Between the base and the left column of a greenhouse pot placing machine sits a plate that joins the two and carries a bearing of the cross shaft. Take the shaft's axis as datum. The base tube, 80 mm high, is welded to the plate 127 mm below it. The column bolts on with four M12 screws, 175 mm in front and 45 mm behind, 88 mm above and 175 mm below, and two 8 mm dowels fix its place, 135 mm in front at the upper screws and 5 behind at the lower. The flanged bearing takes four M10 screws on an 83 mm square. Two 25 mm cable sleeves pass 185 mm in front and 55 mm behind, 127 mm below. The 30 mm shaft arrives from above as a finished assembly, with its bearings on. A chain pulls the bearing up with 3 kN. One goes into each machine, 40 a year.

The shaft can't be threaded through a closed hole once its bearings and couplings are on, so the plate has a slot open at the top. It is 38 mm wide, 4 mm clear on each side of the shaft, and ends in a half circle about the axis. The bearing's four screws straddle it and tie its sides together.

I cut the plate from 12 mm S235 by laser. That thickness gives the M12 threads one diameter of engagement and the M10 ones more, so no nuts are needed behind the plate, where the base tube is in the way of the lower ones. The outline is 300 by 315 mm, enough to reach all four column screws with 40 mm to the front and rear edges. Cable holes are 26 mm. A window of 90 by 125 mm is cut in front of the slot. Drilling and tapping follow the laser.

CAD program (build123d, mm):

```python
"""Left mounting plate. X runs to the rear and Y up from the floor; the shaft's axis stands at X 0, Y 446.9. The face at Z 0 lies against the column."""

import math
from build123d import *

LEFT, RIGHT = -1, 1
SIDES = (LEFT, RIGHT)
CHAIN_10B = (15.875, 10.16, 9.65, 16.6, 14.7, 11.8, 9.1)
PINION_TEETH, WHEEL_TEETH, MAIN_LINKS = 15, 30, 154


def pitch_radius(chain, teeth):
    return chain[0] / 2 / math.sin(math.pi / teeth)


def chain_centres(chain, first, second, links):
    """Distance between two sprockets that a closed chain of so many links spans."""
    step, centres = pitch_radius(chain, first) - pitch_radius(chain, second), links * chain[0] / 3
    for _ in range(20):
        lean = math.asin(step / centres)
        centres = (links - first * (0.5 + lean / math.pi) - second * (0.5 - lean / math.pi)) * chain[0] / 2 / math.cos(lean)
    return centres


PIVOT_Z = 1490
MAIN_CENTRES = chain_centres(CHAIN_10B, PINION_TEETH, WHEEL_TEETH, MAIN_LINKS)
SHAFT_Z = PIVOT_Z - MAIN_CENTRES
COL_Y = {LEFT: (-225, 95), RIGHT: (-360, 200)}
RAIL_H = 80
RAIL_Z = 320
RAIL_TOP = RAIL_Z + RAIL_H / 2
MOUNT_T, MOUNT_Z, MOUNT_SLOT = 12, (245, 560), 38
MOUNT_Y = {side: (front + 10, rear - 10) for side, (front, rear) in COL_Y.items()}
MEMBER_Y, CABLE_WAY = (-185, 55), 25
COLUMN_BOLTS = {side: [(y, z) for y in (front + 50, rear - 50) for z in (272, 535)] for side, (front, rear) in COL_Y.items()}  # near the corners, where the wall is stiff
COLUMN_PINS = {side: [(front + 90, 535), (rear - 90, 272)] for side, (front, rear) in COL_Y.items()}
COLUMN_PIN = (8, 14)
UCF206 = (30, 108, 108, 83, 12, 14, 31, 40.2, 39.7, 6, 35.5)


def outline(points, r=0):
    """A flat outline through points, its corners rounded by r."""
    with BuildSketch(mode=Mode.PRIVATE) as shape:
        with BuildLine():
            Polyline(*points, close=True)
        make_face()
        if r:
            fillet(shape.vertices(), r)
    return shape.sketch


def patch(x0, x1, y0, y1, r=0):
    return outline([(x0, y0), (x1, y0), (x1, y1), (x0, y1)], r)


def holes(points, way, d, depth, point=False):
    """Holes from points along way; a blind one ends in the drill's point."""
    places = [Plane(origin=p, z_dir=way) for p in points]
    add([Solid.make_cylinder(d / 2, depth, place) for place in places], mode=Mode.SUBTRACT)
    if point:
        add([Solid.make_cone(d / 2, 0, 0.3 * d, place.offset(depth)) for place in places], mode=Mode.SUBTRACT)


def through(points, d, t):
    """Holes through a flat piece that lies on z = 0."""
    holes([(x, y, -1) for x, y in points], (0, 0, 1), d, t + 2)


def square(spacing):
    return [(x * spacing / 2, y * spacing / 2) for x in SIDES for y in SIDES]


Z = Vector(0, 0, 1)
side = LEFT

with BuildPart() as plate:
    with BuildSketch():
        add(patch(*MOUNT_Y[side], *MOUNT_Z, 10))
        with Locations((0, (SHAFT_Z + MOUNT_Z[1] + MOUNT_SLOT) / 2)):  # the cross shaft drops in from above
            SlotCenterToCenter(MOUNT_Z[1] + MOUNT_SLOT - SHAFT_Z, MOUNT_SLOT, rotation=90, mode=Mode.SUBTRACT)
        add(patch(MOUNT_Y[side][0] + 45, -80, RAIL_TOP + 25, MOUNT_Z[1] - 50, 15), mode=Mode.SUBTRACT)
    extrude(amount=MOUNT_T, dir=Z)
    through(COLUMN_BOLTS[side], 12, MOUNT_T)
    through(COLUMN_PINS[side], COLUMN_PIN[0], MOUNT_T)
    through([(y, SHAFT_Z + z) for y, z in square(UCF206[3])], 10, MOUNT_T)
    through([(y, RAIL_Z) for y in MEMBER_Y], CABLE_WAY + 1, MOUNT_T)

result = plate.part
```
